- Fixed axle for a track roller on a 480 kg crawler. The roller turns; the axle doesn't.
- Datum: the middle of the roller. Two bearings of 20 mm bore sit from 22 to 36 mm out on each side.
- The axle hangs in two steel cheeks, 4 mm thick, with outer faces 54 mm from the middle and 20.4 mm holes.
- Sleeves fill the space between bearings and cheeks, and a spacer, 44 mm long, fills that between the two inner rings. An M20 nut, 18 mm thick, on each outer face clamps the whole stack at 120 N m, about 30 kN.
- Stay within the track's width, 75 mm each side.
- Load: one roller may carry half the machine, doubled for bumps: 4.7 kN, shared by the two bearings.
- Mud and water outside the seals; it must come out with hand tools.
- 1,800 a year.

The bearings fix the diameter, so the question is whether 20 mm is strong enough. Each bearing passes 2.35 kN to a cheek 23 mm further out: 54 N m, or 54,000 / 785 = 69 MPa in the shank. Clamping adds 30,000 / 314 = 96 MPa. Together that is 165 MPa, which C45 carries with room to spare.

A plain bar does the job. It is turned from 22 mm stock to 19.98 mm, so bearings and sleeves slide on by hand. Both seats are finished in one cut against the tailstock, which keeps them in line. No shoulder is needed, because the clamped sleeves and spacer locate everything, and carry the clamping past the balls.

The length is 146 mm: the thread shows 1 mm beyond each nut and stays inside the track's edge. M20 threads run 24 mm in, just past the cheek's inner face, so the nuts can close the stack and the bearings stay on plain shank. Chamfers of 1.5 mm lead the axle through the stack. Black oxide doesn't change the fit, but alone it hardly keeps rust off. So the shank goes in greased, and the ends are greased once the nuts are tight; otherwise the axle may rust fast in the stack.

The part in build123d (millimetres):

```python
"""Axle."""

from build123d import *

SLIP = 0.02
AXLE_D = 20
AXLE_L = 146


def outline(points, plane=Plane.XY, radii=0):
    """A polygon's face on that plane, with one radius for all corners or one for each."""
    radii = radii if isinstance(radii, list) else [radii] * len(points)
    face = Face(Wire.make_polygon([Vector(*p) for p in points]))
    for point, radius in zip(points, radii):
        if radius:
            face = face.fillet_2d(radius, [face.vertices().sort_by_distance(Vector(*point))[0]])
    return plane * face


def lathe(profile, mode=Mode.ADD, place=Location()):
    """Revolves (radius, z) points about z."""
    add(place * Solid.revolve(outline(profile, Plane.XZ), 360, Axis.Z), mode=mode)


length = AXLE_L

r, end = (AXLE_D - SLIP) / 2, length / 2
with BuildPart() as axle:
    lathe([(0, -end), (r - 1.5, -end), (r, 1.5 - end), (r, end - 1.5), (r - 1.5, end), (0, end)])  # M20 at both ends

result = axle.part
```
